This is the fixed foot of a table-top robot; it houses the first joint's drive and takes 280 N m of tilt, 137 N m of torque and splashes, 800 a year. Measured from the bench and the vertical axis, it meets four M10 threads on a 170 mm square, two 8 mm dowels 93 mm forward and 62 mm to each side, a gear unit (110 mm body, 146 mm flange seated at 162 mm, twelve M5 on 135 mm), a disc turning at 176.5 mm, a motor plate under a face at 116 mm (four M4, 38 × 86 mm, centred 85 mm behind) and a 124 × 140 mm connector plate standing 130 mm behind, centred at 75 mm. A stop pin with an 18 mm square root, 40 mm long, stands at 83 mm radius, 35° left of front, its root's top at 134 mm; in a crash its 41.5 mm shank folds 25° sideways, pushes with 9 kN, and must come out sideways. Two M6 screws, 10 and 30 mm below the root's top, hold the pin and a 1.5 mm cover over it. The motor is 60 mm square and hangs from its plate to 5 mm above the bench; a 1.5 mm bottom plate, seated at 4 mm with six M4, closes the room under it. Six M4 hold the connector plate, and one M5 holds a cable clip under a face at 64 mm, 5 mm forward and 78 mm to the right.

The drive needs a room that is closed above and open below and behind, so I cast the base in sand, foot down, on one core. A356 keeps it light. A drum carries the gear unit, and a box behind it takes the motor and the flat face for the connector plate. Walls are about 6 to 10 mm, the deck under the gear unit is 10 mm and the foot 20 mm.

The gear seat, the motor plate's pads, the rear face and the underside are milled, since a casting doesn't hold those fits. The four 11 mm foot holes get 26 mm spot faces.

The stop pin stands in a bay milled into the drum's side, with 11 mm of wall round it. The bay is 52 mm wide: folded by 25°, the 16 mm pin reaches 41.5 × sin 25° + 8 × cos 25° = 25 mm to one side, and there are 26. Paint protects the outside; the fits are masked.

The model, in CadQuery:

```python
"""Base."""

import math
import cadquery as cq

DRAFT = 1.3  # lets a pattern leave the sand
LEAN = math.tan(math.radians(DRAFT))
GASKET_GAP = 1
LEAD_IN = 0.5
STOCK = 2  # left on the castings' faces that are milled
ZERO_SLOT = (4, 3, 4)
CAST_FILLET = 4
THREAD_PITCH = {3: 0.5, 4: 0.7, 5: 0.8, 6: 1, 8: 1.25, 10: 1.5}
CLEARANCE_HOLE = {3: 3.4, 4: 4.5, 5: 5.5, 6: 6.6, 8: 9, 10: 11}
FOOT, FOOT_HEIGHT, FOOT_CORNER = 206, 20, 12
FOOT_BOLTS, FOOT_SPOTFACE = 170, 26  # four M10 screws go through the foot into the bench
FOOT_DOWEL, FOOT_DOWEL_DEPTH = 8, 12
FOOT_SIDE_HOLES, FOOT_SIDE_Z, FOOT_SIDE_SPOTFACE = (-18, 38), 12, (10, 2)  # two screws for an earth strap or a cable guard, in counterbores
DRUM_R, BASE_HEIGHT, BASE_WALL = 99, 175, 8
BOX_END, BOX_HALF, BOX_HEIGHT, BOX_EDGE, BOX_WALL, BOX_BLEND = -130, 71, 164, 7, 10, 25
DECK_R, DECK_Z, DECK = 92, 162, 10
BOTTOM_RECESS, BOTTOM_R, BOTTOM_HALF, BOTTOM_END, BOTTOM_LEDGE, BOTTOM_REBATE, BOTTOM_SCREW_INSET = 4, 98, 65, -126, 12, 3.5, 4.5
REAR_WINDOW, REAR_REBATE, REAR_PLATE, REAR_PLATE_Z = (104, 108), 4, (124, 140), 75
STOP_R, STOP_TURN, STOP_FLOOR, STOP_BAY, STOP_CORNER, STOP_WALL = 83, 35, 134, 52, 6.5, 11
STOP_ROOT = 18
STOP_DEPTH = 40
STOP_SCREWS_Z = (-10, -30)
STOP_LAND = 6


class Reducer:
    """A closed strain wave unit. It seats on z = 0 and its output looks along +z."""

    def __init__(self, case, flange):
        self.case = case  # steps (diameter, from z, to z)
        self.flange = flange  # from z, to z, bolt circle, holes, thread


J1_REDUCER = Reducer([(110, -27.5, 0), (146, 0, 8), (125, 8, 19.5)], (0, 8, 135, 12, 5))


class Belt:
    """An HTD belt stage; the counts are teeth."""

    def __init__(self, pitch, teeth, driven, driver):
        self.pitch = pitch
        self.teeth = teeth
        self.driven = driven
        self.driver = driver

    def radius(self, teeth):
        return teeth * self.pitch / math.tau

    @property
    def span(self):
        """Distance between the two axes."""
        big, small, span = self.radius(self.driven), self.radius(self.driver), self.teeth * self.pitch / 3
        for _ in range(8):
            slant = math.asin((big - small) / span)
            span = (self.teeth * self.pitch - big * (math.pi + 2 * slant) - small * (math.pi - 2 * slant)) / (2 * math.cos(slant))
        return span


J1_BELT = Belt(5, 61, 30, 24)
J1_MOTOR_Z = 112
J1_PLATE = ([(25, -45, 6), (25, 45, 6), (-25, 45, 6), (-25, -45, 6)], [(x, y) for x in (-19, 19) for y in (-43, 43)], 4)
SHELF = 10
SHELF_PAD = 6
SHEET = 1.5
CLIP_BAND = 1.4


def pos(x, y, z):
    return cq.Location((x, y, z))


def turn(angle):
    """A turn about z."""
    return cq.Location((0, 0, 0), (0, 0, 1), angle)


TO_MINUS_Y = cq.Location((0, 0, 0), (1, 0, 0), 90)
OVER = cq.Location((0, 0, 0), (1, 0, 0), 180)


def arcs(circles, inset=0.0, least=2.0):
    """Start, middle and end of an outline's arc on each of its circles; a corner keeps the least radius."""
    normals = [math.atan2(b[1] - a[1], b[0] - a[0]) - math.acos((a[2] - b[2]) / math.dist(a[:2], b[:2])) for a, b in zip(circles, [*circles[1:], circles[0]])]
    found = []
    for (x, y, r), start, end in zip(circles, [normals[-1], *normals], normals):
        sweep = (end - start) % math.tau if r >= 0 else -((start - end) % math.tau)
        radius = r - inset
        if r >= 0 and inset > 0 and radius < least:
            shift, radius = (least - radius) / math.cos(sweep / 2), least
            x, y = x - shift * math.cos(start + sweep / 2), y - shift * math.sin(start + sweep / 2)
        found.append([(x + radius * math.cos(start + f * sweep), y + radius * math.sin(start + f * sweep)) for f in (0, 0.5, 1)])
    return found


def outline(circles, place=cq.Location(), inset=0.0, least=2.0):
    corners = arcs(circles, inset, least)
    sketch = cq.Workplane(cq.Plane(place)).moveTo(*corners[0][0])
    for k, (start, middle, end) in enumerate(corners):
        if k:
            sketch = sketch.lineTo(*start)
        if math.dist(start, end) > 1e-6:
            sketch = sketch.threePointArc(middle, end)
    return sketch.close()


def oblong(x0, x1, y0, y1, r):
    return [(x1 - r, y0 + r, r), (x1 - r, y1 - r, r), (x0 + r, y1 - r, r), (x0 + r, y0 + r, r)]


def drafted(circles, height, level=0.0):
    """A block from z = 0 with leaning sides; it has the outline's true size at the level."""
    wires = [outline(circles, pos(0, 0, z), LEAN * (z - level)).val() for z in (0, height)]
    return cq.Workplane(obj=cq.Solid.makeLoft(wires, True))


def turned(points):
    """Revolved about Z, from points (radius, z)."""
    return cq.Workplane("XZ").polyline(points).close().revolve(360, (0, 0, 0), (0, 1, 0))


def ring_of(frame, circle, count):
    return [frame * turn(180 / count + 360 * k / count) * pos(circle / 2, 0, 0) for k in range(count)]


def copies(tool, places):
    return cq.Compound.makeCompound([tool.val().moved(place) for place in places])


def drill(places, d, depth, above=0.0):
    return copies(cq.Workplane("XY", origin=(0, 0, above)).circle(d / 2).extrude(-(depth + above)), places)


def tap(places, size, depth):
    """Blind threads; the tap drill goes two pitches deeper."""
    r, core, pitch = size / 2, (size - THREAD_PITCH[size]) / 2, THREAD_PITCH[size]
    hole = turned([(0, 0), (r, 0), (r, -depth), (core, -depth), (core, -depth - 2 * pitch), (0, -depth - 2 * pitch - 0.36 * core)])
    return copies(hole, places)


def bore(z, steps):
    """A stepped bore (diameter, depth from the mouth), each step with its lead-in."""
    points, top = [(0, 0)], 0
    for d, depth in steps:
        points += [(d / 2 + LEAD_IN, -top), (d / 2, -top - LEAD_IN), (d / 2, -depth)]
        top = depth
    return turned([*points, (0, -top)]).translate((0, 0, z))


class Screws:
    """Screws of one joint face. places: under each head, z away from the work; grip: from there to the thread; wall: tapped right through."""

    def __init__(self, places, size, length, grip, wall=0.0):
        self.places = places
        self.size = size
        self.length = length
        self.grip = grip
        self.wall = wall

    @property
    def mouths(self):
        return [place * pos(0, 0, -self.grip) for place in self.places]

    @property
    def depth(self):
        return max(self.length - self.grip, self.wall + 0.2) + 2 * THREAD_PITCH[self.size]


def zero_slot(place):
    """In the edge of a face; x of the place points out over that edge."""
    width, depth, length = ZERO_SLOT
    return outline(oblong(-depth, depth, -width / 2, width / 2, 1.5), place).extrude(-length)


J1_SEAT = pos(0, 0, DECK_Z)
J1_MOTOR = pos(-J1_BELT.span, 0, J1_MOTOR_Z)
REAR_WALL = cq.Location(cq.Plane((BOX_END, 0, REAR_PLATE_Z), (0, -1, 0), (-1, 0, 0)))
BASE_CLIP = pos(5, -78, 64) * OVER * turn(-90)
STOP_SEAT = turn(STOP_TURN) * pos(STOP_R, 0, STOP_FLOOR)
STOP_FACE = cq.Location(cq.Plane((STOP_ROOT / 2, 0, 0), (0, 1, 0), (1, 0, 0)))  # the root's outer face, about the pin's seat
STOP_COVER_SEAT = STOP_SEAT * STOP_FACE
BASE_MARK = turn(90) * pos(DRUM_R - 1, 0, BASE_HEIGHT)


def flange_screws(seat, reducer, length, z, wall):
    _, _, circle, count, size = reducer.flange
    return Screws(ring_of(seat * pos(0, 0, z), circle, count), size, length, abs(z), wall)


J1_CASE_SCREWS = flange_screws(J1_SEAT, J1_REDUCER, 16, J1_REDUCER.flange[1], DECK)
J1_PLATE_SCREWS = Screws([J1_MOTOR * pos(x, y, 0) * OVER for x, y in J1_PLATE[1]], 4, 10, J1_PLATE[2], SHELF)  # through the slots of the motor plate
BOTTOM_SCREWS = Screws([*ring_of(pos(0, 0, BOTTOM_RECESS - SHEET) * OVER, 2 * (BOTTOM_R - BOTTOM_SCREW_INSET), 4), *(pos(BOTTOM_END + 12, side * (BOTTOM_HALF - BOTTOM_SCREW_INSET), BOTTOM_RECESS - SHEET) * OVER for side in (-1, 1))], 4, 8, SHEET)
REAR_SCREWS = Screws([pos(x * (REAR_PLATE[0] / 2 - 5), y * (REAR_PLATE[1] / 2 - 8), SHEET) for x, y in ((-1, -1), (0, -1), (1, -1), (1, 1), (0, 1), (-1, 1))], 4, 6, SHEET)
CLIP_SCREW = Screws([pos(0, 0, 2 * CLIP_BAND)], 5, 8, 2 * CLIP_BAND, SHELF)
STOP_SCREWS = Screws([pos(0, z, SHEET) for z in STOP_SCREWS_Z], 6, 30, SHEET + STOP_ROOT, STOP_WALL)
FOOT_HOLES = [pos(x * FOOT_BOLTS / 2, y * FOOT_BOLTS / 2, FOOT_HEIGHT) for x in (-1, 1) for y in (-1, 1)]
FOOT_DOWELS = [pos(FOOT_BOLTS / 2 + 8, side * 62, 0) * OVER for side in (-1, 1)]
FOOT_SCREWS = Screws([pos(x, FOOT_SIDE_SPOTFACE[1] - FOOT / 2, FOOT_SIDE_Z) * TO_MINUS_Y for x in FOOT_SIDE_HOLES], 5, 6, 0)


def moved(frame, screws):
    return Screws([frame * place for place in screws.places], screws.size, screws.length, screws.grip, screws.wall)


def base_skin():
    corners = oblong(BOX_END - 1 - LEAN * BOX_HEIGHT, 0, -BOX_HALF, BOX_HALF, BOX_EDGE + 5)[2:]
    r, y = DRUM_R + 1.9, BOX_HALF + BOX_BLEND  # just inside the drum's foot
    x = -math.sqrt((r + BOX_BLEND + 0.1) ** 2 - y**2)
    shape = [*corners, (x, -y, -BOX_BLEND), (0, 0, r), (x, y, -BOX_BLEND)]  # its sides run into the drum in hollow curves
    box = drafted(shape, BOX_HEIGHT).faces(">Z").edges().fillet(BOX_EDGE)
    foot = oblong(-FOOT / 2, FOOT / 2, -FOOT / 2, FOOT / 2, FOOT_CORNER)
    skin = drafted(foot, FOOT_HEIGHT, FOOT_HEIGHT).faces(">Z").edges().fillet(1.5)
    drum = turned([(0, 5), (DRUM_R - 1 + 0.8 * LEAN * (BASE_HEIGHT - 5), 5), (DRUM_R - 1, BASE_HEIGHT), (0, BASE_HEIGHT)])
    return skin.union(drum).union(box)


def bottom_block(inset, height, grow=0.0):
    """The bottom's outline, set in and then grown with round corners, as a block on z = 0."""
    box = oblong(BOTTOM_END + min(inset, 6), -40, inset - BOTTOM_HALF, BOTTOM_HALF - inset, 10)
    drum = cq.Workplane("XY").circle(BOTTOM_R - inset + grow).extrude(height)
    return drum.union(outline(box, inset=-grow).extrude(height))


def stop_bay(margin=0.0, top=60):
    """The room in which the stop pin folds, and the slot for its root, as outlines on their cover's seat."""
    bay, slot, r = STOP_BAY / 2 + margin, STOP_ROOT / 2 + margin, STOP_CORNER + margin
    return [[(bay - r, STOP_CORNER, r), (bay - 2, top - 2, 2), (2 - bay, top - 2, 2), (r - bay, STOP_CORNER, r)], oblong(-slot, slot, -STOP_DEPTH - r, STOP_ROOT + r, r)]


def stop_boss():
    """The wall round the stop's bay, run into the drum."""
    reach = STOP_ROOT + STOP_WALL
    bay, slot = [outline(part, pos(0, 0, -reach)).extrude(2 * reach) for part in stop_bay(STOP_WALL)]
    boss = (
        bay.union(slot)
        .edges("|Z")
        .filter(lambda edge: abs(edge.Center().y + STOP_WALL) < 0.1)
        .fillet(CAST_FILLET)
        .faces("<Z")
        .edges()
        .chamfer(1.5)
    )
    return copies(boss, [STOP_COVER_SEAT])


def rear_window(reach, margin=0.0):
    """The window in the rear wall, as a block that reaches equally far to both sides of the wall's face."""
    window = oblong(-REAR_WINDOW[0] / 2, REAR_WINDOW[0] / 2, -REAR_WINDOW[1] / 2, REAR_WINDOW[1] / 2, 8)
    return outline(window, REAR_WALL * pos(0, 0, -reach), -margin).extrude(2 * reach)


def base_room():
    drum = turned([(0, 16), (BOTTOM_R - BOTTOM_LEDGE - 1, 16), (DRUM_R - BASE_WALL + 1, 24), (DRUM_R - BASE_WALL, DECK_Z - DECK - 6), (DRUM_R - BASE_WALL - 6, DECK_Z - DECK), (0, DECK_Z - DECK)])
    box = (
        outline(oblong(BOX_END + BOX_WALL, -55, BASE_WALL + 2 - BOX_HALF, BOX_HALF - BASE_WALL - 2, 6), pos(0, 0, 18))
        .extrude(DECK_Z - DECK - 18)
        .faces(">Z")
        .edges()
        .fillet(CAST_FILLET)
    )
    shelf = cq.Workplane("XY").rect(66, 44).extrude(-(SHELF - STOCK))
    lug = cq.Workplane("XY").rect(34, 18).extrude(-SHELF)
    return (
        bottom_block(BOTTOM_LEDGE, 30)
        .translate((0, 0, -10))
        .union(drum)
        .union(box)
        .union(rear_window(12))
        .cut(copies(shelf, [J1_MOTOR * pos(-5, side * 58, J1_PLATE[2] + SHELF) for side in (-1, 1)]))  # shelves for the motor plate
        .cut(drill(J1_PLATE_SCREWS.mouths, 2 * SHELF_PAD, STOCK + 1))
        .cut(stop_boss())
        .cut(copies(lug, [BASE_CLIP * pos(-9, 0, 0)]))  # lug for the cable clip
    )


base = (
    base_skin()
    .cut(base_room())
    .cut(cq.Workplane("XY").box(20, 2 * BOX_HALF + 10, 2 * BOX_HEIGHT + 10).translate((BOX_END - 10, 0, 0)))  # the rear wall is milled upright
    .cut(rear_window(GASKET_GAP, REAR_REBATE))
    .cut(bore(BASE_HEIGHT, [(2 * DECK_R, BASE_HEIGHT - DECK_Z), (J1_REDUCER.case[0][0], BASE_HEIGHT - DECK_Z + DECK)]))
    .cut(bottom_block(0, BOTTOM_RECESS))
    .cut(drill(FOOT_HOLES, CLEARANCE_HOLE[10], FOOT_HEIGHT))
    .cut(drill(FOOT_HOLES, FOOT_SPOTFACE, STOCK))
    .cut(drill(FOOT_DOWELS, FOOT_DOWEL, FOOT_DOWEL_DEPTH))
    .cut(bottom_block(BOTTOM_LEDGE, BOTTOM_RECESS + GASKET_GAP, BOTTOM_REBATE))
)
for bay, recess in zip(stop_bay(), stop_bay(STOP_LAND)):
    base = base.cut(outline(bay, STOP_COVER_SEAT * pos(0, 0, -STOP_ROOT)).extrude(2 * STOP_ROOT))
    base = base.cut(outline(recess, STOP_COVER_SEAT).extrude(STOP_ROOT))
base = base.cut(zero_slot(BASE_MARK))
base = base.cut(drill(FOOT_SCREWS.places, FOOT_SIDE_SPOTFACE[0], 0, above=2 * FOOT_SIDE_SPOTFACE[1]))
for screws in (FOOT_SCREWS, J1_CASE_SCREWS, J1_PLATE_SCREWS, BOTTOM_SCREWS, moved(REAR_WALL, REAR_SCREWS), moved(BASE_CLIP, CLIP_SCREW), moved(STOP_COVER_SEAT, STOP_SCREWS)):
    base = base.cut(tap(screws.mouths, screws.size, screws.depth))

result = base
```
